- Fixed axle on which a drone's rotor turns.
- Datum: the motor mount's face, z = 0.
- Pressed from below into a 25.00 mm bore in an aluminium casting that reaches up to z 34. A recess 29.6 mm wide and 2 deep at z 0 is free for a shoulder, and the mount closes it.
- Two bearings, 25 mm bore and 7 wide, slide on from above and stand at z 34 and z 68, with a loose spacer sleeve 27 long between their inner rings. A wave washer, 0.6 high when fitted, and a standard 25 × 1.2 shaft circlip follow.
- Rotor thrust: 200 N, away from the mount on some motors and toward it on others.
- Tilting quickly in flight puts about 20 N m of bending on it.
- Keep it light. 240,000 a year.

The bending is worst where the spindle leaves the casting. With 25 mm outside and a 19 mm bore the section modulus is 1,022 mm³, so 20 N m gives about 20 MPa. The bore removes 58% of the metal and costs only a third of the stiffness.

7075-T6 is chosen for its hardness at the press fit and the circlip groove. Drawn tube is turned in one chucking, which keeps both seats on one axis.

The outside has two sizes. Up to z 32 it is 25.06 mm, a press fit in the casting. From z 33 it drops to 24.99 mm, so the bearings slide on by hand, and the top edge is chamfered to lead them in. A flange 29 mm across and 2 thick sits in the recess, so thrust away from the mount pulls on solid metal and not on the press fit. The groove, 23.9 × 1.3 mm, starts at z 75.5 and lies above both bearings, clear of the bending.

The model, in CadQuery:

```python
"""Spindle. The mount's face, z = 0 in the brief, lies at z = 50 here."""

import cadquery as cq

MOUNT_TOP = 50
SPINDLE_D, SPINDLE_BORE, SPINDLE_TOP = 25, 19, 130
BEARING_W = 7
BEARING_Z = (84, 118)
WAVE_WASHER = (0.8, 0.6)
CLIP_Z = BEARING_Z[1] + BEARING_W + WAVE_WASHER[1]

CLIP_GROOVE, GROOVE_Z = (23.9, 1.3), CLIP_Z - 0.1  # DIN 471, 25 x 1.2


def spindle_profile(top):
    """From the flange up: press seat, bearing seat and lead-in."""
    r, seat = SPINDLE_D / 2 - 0.005, SPINDLE_D / 2 + 0.03
    return [
        (14.5, MOUNT_TOP),
        (14.5, MOUNT_TOP + 2),
        (seat, MOUNT_TOP + 2),
        (seat, BEARING_Z[0] - 2),
        (r, BEARING_Z[0] - 1),
        (r, top - 0.6),
        (r - 0.6, top),
    ]


top = SPINDLE_TOP

spindle = (
    cq.Workplane("XZ")
    .polyline([(SPINDLE_BORE / 2, MOUNT_TOP), *spindle_profile(top), (SPINDLE_BORE / 2, top)])
    .close()
    .revolve(360, (0, 0, 0), (0, 1, 0))
)

clip_groove = (
    cq.Workplane("XY", origin=(0, 0, GROOVE_Z))
    .circle(30 / 2)
    .circle(CLIP_GROOVE[0] / 2)
    .extrude(CLIP_GROOVE[1])
)

result = spindle.cut(clip_groove)
```
